Design a rib that stiffens the corner between the deck and the side wall of a carrier's steel hull, from inside.

Datum: the inner corner, x inward from the wall, y down from the deck's underside.

- The deck's underside is welded to the rib from the corner to a hatch edge at x = 82 mm.
- A lid's beam passes straight down at x = 85 mm and must not touch.
- The wall, 3 mm thick, has an upright slot 20.2 mm high and 3.2 mm wide, with its middle at y = 92 mm. It locates the rib and must end up watertight.
- Nothing may stand out of the wall's outer face.
- A weld seam runs along the corner itself and must pass.
- Load: 300 kg of payload on four ribs, doubled for jolts, gives about 1500 N downward at x = 70 mm.
- 240 a year.

The slot can do the jig's work, so the rib carries a tab, 20 mm high, that sets its height and place on the wall. The tab reaches 2 mm into the 3 mm wall. It stops 1 mm short of the outside, and nothing has to be ground off there. The seam round the rib on the inside closes the slot.

The rib is flat S235 sheet, 3 mm thick, cut by laser with no bends. It reaches 82 mm along the deck, just to the hatch edge, which leaves the passing beam 3 mm. Down the wall it runs to 112 mm, so that the tab lies wholly within its height. An 8 mm notch at the corner lets the long seam through.

At the wall the load gives 1500 × 70 = 105,000 N mm on a section 3 x 104 mm: 19 MPa. A sloping edge removes the metal that carries little, and leaves 14 mm at each toe.

CAD program (CadQuery, mm):

```python
"""Tabbed gusset. It ends at the hatch's edge, which the lids' beams pass. Its seam on the side wall runs all round, and closes the slot from inside."""

import cadquery as cq

HALF_WIDTH = 420
DECK_Z = 748
SKIN_T = 3
SIDE_T = 3
HATCH_W = 670
GUSSET_TOE = 14
GUSSET_NOTCH = 8
TAB_Z = 653
TAB_L = 20
TAB_RECESS = 1
INNER_HALF = HALF_WIDTH - SIDE_T


def gusset_outline(reach, drop):
    """x runs inward from the side wall, and y down from the deck frame."""
    return cq.Workplane("XY").polyline(
        [(GUSSET_NOTCH, 0), (reach, 0), (reach, GUSSET_TOE), (GUSSET_TOE, drop), (0, drop), (0, GUSSET_NOTCH)]
    ).close()


tab = DECK_Z - SKIN_T - TAB_Z
tab_w = SIDE_T - TAB_RECESS
gusset = (
    gusset_outline(INNER_HALF - HATCH_W / 2, tab + TAB_L)
    .extrude(SKIN_T / 2, both=True)
    .union(
        cq.Workplane("XY")
        .center(-tab_w / 2, tab)
        .rect(tab_w, TAB_L)
        .extrude(SKIN_T / 2, both=True)
    )
)

result = gusset
```
